Between the two tilt drives of a waterjet nozzle sits a link that the first one turns and that carries the second. Both axes must cross at right angles on the jet; the crossing is the datum.

- First drive, axis x: output hub 50 mm in diameter, end face at x 78, four M5 threads on a 36 mm circle. Its fixed bracket begins at x 100; its fixed body, 60 mm in diameter, reaches through the bracket to x 83.
- Second drive, axis y: seats from the front at y −82. Body 60 mm in diameter, four M5 screws on a 76 mm circle reaching 10 mm past the seat.
- The nozzle clamp, 60 mm square in x and z, swings ±8° behind the second drive, from y −51 to 20.
- Peak torque 54 N m; the load is about 5 kg.
- Spray and grit. 24 a year.

Two seats at right angles make this an L, with legs 130 mm long, 12 mm thick and 92 mm high. It is milled from 6061-T6: light, since the first drive swings it, and cut from one piece so that the angle between the axes comes from the machine and not from a joint.

The side leg has a 50 mm recess, 3 mm deep, that centres it on the first drive's hub. Its outer face lies at x 81, 2 mm clear of that drive's fixed body and 19 mm clear of the bracket. The front leg has a 60 mm hole for the second drive, and its 12 mm takes the 10 mm of M5 thread.

The inner face of the side leg is at x 69, so the nozzle clamp has 39 mm beside it when upright and 35 mm when swung by 8°. The front leg is weakest beside its 60 mm hole, where 16 mm is left above and below, and an M5 thread through the middle of each strip leaves 11 mm of that. At the first drive's peak torque the two screws there, 76 mm apart, push and pull with 54 000 / 76 = 710 N, and each strip bends over 30 mm under 710 × 30 / (11 × 12² / 6) = 81 MPa. 6061-T6 yields at 240 MPa.

The part in build123d (millimetres):

```python
"""Tilt yoke."""

import math
from types import SimpleNamespace as Sizes
from build123d import *

def about(width, middle=0):
    return middle - width / 2, middle + width / 2


def circle_of(count, pcd, start=0, at=(0, 0)):
    turns = (math.radians(start + 360 * k / count) for k in range(count))
    return [(at[0] + pcd / 2 * math.cos(a), at[1] + pcd / 2 * math.sin(a)) for a in turns]


CLEAR = {3: 3.4, 4: 4.5, 5: 5.5, 6: 6.6, 8: 9, 10: 11, 12: 13.5, 16: 17.5, 20: 22}  # ISO 273 clearance holes
HEAD = Sizes(y=-320, pivot=1255, tip=1100, a_face=112, b_face=-402, plate=12, clamp=20, screws=(1310, 1370), tilt=8)
TILT_GEAR = Sizes(d=90, t=25, body=60, hub=50, out=34, case=circle_of(4, 76), hub_screws=circle_of(4, 36, 45), ratio=100)
CUT = Mode.SUBTRACT
EX, EY, EZ = Vector(1, 0, 0), Vector(0, 1, 0), Vector(0, 0, 1)
ALONG = {"X": EX, "Y": EY, "Z": EZ}
MIDDLE = [(0, 0)]


def level(axis, at):
    """The sketch plane square to an axis. Its points are (y, z) for X, (x, z) for Y and (x, y) for Z."""
    return {"X": Plane.YZ.offset(at), "Y": Plane.XZ.offset(-at), "Z": Plane.XY.offset(at)}[axis]


def figure(plane, corners):
    """A polygon; a corner's third number is its radius."""
    with BuildSketch(plane) as sketch:
        Polygon(*[c[:2] for c in corners], align=None)
        for c in corners:
            if len(c) > 2 and c[2]:
                fillet(sketch.vertices().sort_by_distance((c[0], c[1], 0))[0], c[2])
    return sketch.sketch


def prism(axis, corners, span, mode=Mode.ADD):
    extrude(figure(level(axis, min(span)), corners), abs(span[1] - span[0]), dir=ALONG[axis], mode=mode)


def rounds(axis, d, span, at=MIDDLE, mode=Mode.ADD):
    with BuildSketch(level(axis, min(span))) as sketch:
        with Locations(*at):
            Circle(d / 2)
    extrude(sketch.sketch, abs(span[1] - span[0]), dir=ALONG[axis], mode=mode)


def holes(axis, d, span, at=MIDDLE):
    """Plain holes; at a thread's major diameter they are tapped."""
    rounds(axis, d, span, at, CUT)


def turned(profile, axis="Z", at=(0, 0), mode=Mode.ADD):
    """Revolves a half section (radius, place along the axis)."""
    plane = level(axis, 0)
    origin = plane.from_local_coords(at)
    half = Plane(origin, x_dir=plane.x_dir, z_dir=plane.x_dir.cross(ALONG[axis]))
    revolve(figure(half, profile), Axis(origin, ALONG[axis]), mode=mode)


def seat(axis, d, mouth, floor, at=(0, 0)):
    """A fitted bore with its lead-in."""
    inward = math.copysign(1, floor - mouth)
    turned([(0, mouth), (d / 2 + 1, mouth), (d / 2, mouth + inward), (d / 2, floor), (0, floor)], axis, at, CUT)


YOKE = Sizes(x=HEAD.a_face - TILT_GEAR.out + 3, y=HEAD.b_face - HEAD.y, leg=130)

x, y, t = YOKE.x, YOKE.y, HEAD.plate
with BuildPart() as yoke:
    prism("Z", [(x, y), (x, y + YOKE.leg), (x - t, y + YOKE.leg), (x - t, y + t), (x - YOKE.leg, y + t), (x - YOKE.leg, y)], about(92))
    seat("X", TILT_GEAR.hub, x, x - 3)
    holes("X", CLEAR[5], (x - t, x), TILT_GEAR.hub_screws)
    holes("Y", TILT_GEAR.body, (y, y + t))
    holes("Y", 5, (y, y + t), TILT_GEAR.case)

result = yoke.part
```
